A robot's gripper is carried and rolled about the wrist's axis by this part. Measured forward from its rear bearing's rear face, two 35 × 47 × 7 bearings lie at 0 to 7 and 22 to 29 mm, a lip seal for 40 mm at 32 to 36 mm, and the tool's flat face at 45 mm. A gear with an 18 mm spigot, 2 mm long, and four M4 screws on a 26 mm circle drives it from behind. A separate 12 mm shaft passes through to the tool, in a 12 × 21 × 5 bearing at 32 to 37 mm. A loose threaded ring, 40.4 mm inside and 50 mm in its thread, draws the tool on; three 4 mm pins on a 32 mm circle, at 0, 120 and 225 degrees, fix its angle. Peak roll torque is 22 N m, and load and tool bend it with 20 N m. Yearly: 100.

Bearings, seal and coupling set the diameters, and the loads are mild. Under the front bearing 20 N m gives 20,000 / 4,100 = 5 MPa. The flange, on which the coupling ring rubs, is what wears when tools are changed, so I choose 7075, turned from both ends.

The outside steps up from the rear: 35 mm through both bearings, 40 mm for the seal, then a flange of 47 × 5 mm. The bearings go on from the rear and the front one stops at the 40 mm step. The coupling ring also slips on from the rear and pulls behind the flange.

A 14 mm bore clears the inner shaft by 1 mm. At the front it opens to 21 mm, 13 mm deep, for the shaft's bearing. At the rear an 18 mm recess centres the gear.

The pin holes are 8.5 mm deep and a press fit. At 22 N m each pin carries 22 / 0.016 / 3 = 460 N, which is 14 MPa in its hole.

CAD program (CadQuery, mm):

```python
"""Spindle. z runs forward along the wrist's axis; the rear bearing's rear face lies at z = 44."""

import math
import cadquery as cq

ROLL_BEARINGS = (44, 66)
ROLL_CIRCLE = 26
ROLL_SPIGOT = 18, 2  # centres the roll gear in the spindle
COUPLING_X = 89
COUPLING_CIRCLE = 32
COUPLING_ANGLES = (0, 120, 225)  # uneven, so that a tool goes on one way only
PITCH = {3: 0.5, 4: 0.7, 5: 0.8, 6: 1, 8: 1.25, 10: 1.5, 12: 1.75}
CORE = {3: 2.5, 4: 3.3, 5: 4.2, 6: 5, 8: 6.8, 10: 8.5, 12: 10.2}
TIGHT = 0.02  # off a bore that a bearing or a dowel is pressed into
EDGE = 0.4  # lead-in on square outer edges


def polar(r, angle):
    return r * math.cos(math.radians(angle)), r * math.sin(math.radians(angle))


def pressed(d):
    """The seat of a bearing's outer ring; a miniature bearing has play for only half the usual interference."""
    return d - (TIGHT if d > 25 else TIGHT / 2)


def turn(*points):
    """A turned piece, from the (radius, height) corners of half its section."""
    return cq.Workplane("XZ").polyline(points).close().revolve(360, (0, 0, 0), (0, 1, 0))


def tap(m, depth):
    """A thread at its major diameter, drilled three pitches deeper; it runs up from the origin."""
    drilled = depth + round(3 * PITCH[m])
    core = CORE[m] / 2
    return turn((0, 0), (m / 2, 0), (m / 2, depth), (core, depth), (core, drilled), (0, drilled + 0.3 * CORE[m]))


def bore(d, depth):
    """A plain hole with the drill's cone at the bottom; it runs down from the origin."""
    return turn((0, 0), (d / 2, 0), (d / 2, -depth), (0, -depth - 0.3 * d))


COUPLING_PINS = [polar(COUPLING_CIRCLE / 2, angle) for angle in COUPLING_ANGLES]

(rear, front), (recess, deep) = ROLL_BEARINGS, ROLL_SPIGOT
floor = rear + deep + 0.5
seat = pressed(21) / 2

spindle = turn(
    (7, floor + EDGE),
    (7 + EDGE, floor),
    (recess / 2, floor),
    (recess / 2, rear + EDGE),
    (recess / 2 + EDGE, rear),
    (17.5 - EDGE, rear),
    (17.5, rear + EDGE),
    (17.5, front + 7),
    (20 - EDGE, front + 7),
    (20, front + 7 + EDGE),
    (20, COUPLING_X - 5),
    (23.5 - EDGE, COUPLING_X - 5),
    (23.5, COUPLING_X - 5 + EDGE),
    (23.5, COUPLING_X - EDGE),
    (23.5 - EDGE, COUPLING_X),
    (seat + EDGE, COUPLING_X),
    (seat, COUPLING_X - EDGE),
    (seat, COUPLING_X - 13),
    (9 + EDGE, COUPLING_X - 13),
    (9, COUPLING_X - 13 - EDGE),
    (9, COUPLING_X - 14),
    (7 + EDGE, COUPLING_X - 14),
    (7, COUPLING_X - 14 - EDGE),
)

thread = tap(4, 11).val()
threads = (
    cq.Workplane("XY", origin=(0, 0, rear))
    .polarArray(ROLL_CIRCLE / 2, 0, 360, 4)
    .eachpoint(lambda loc: thread.moved(loc), True)
)

pin = bore(3.98, 8.5).val()
pins = (
    cq.Workplane("XY", origin=(0, 0, COUPLING_X))
    .pushPoints(COUPLING_PINS)
    .eachpoint(lambda loc: pin.moved(loc), True)
)

result = spindle.cut(threads).cut(pins)
```
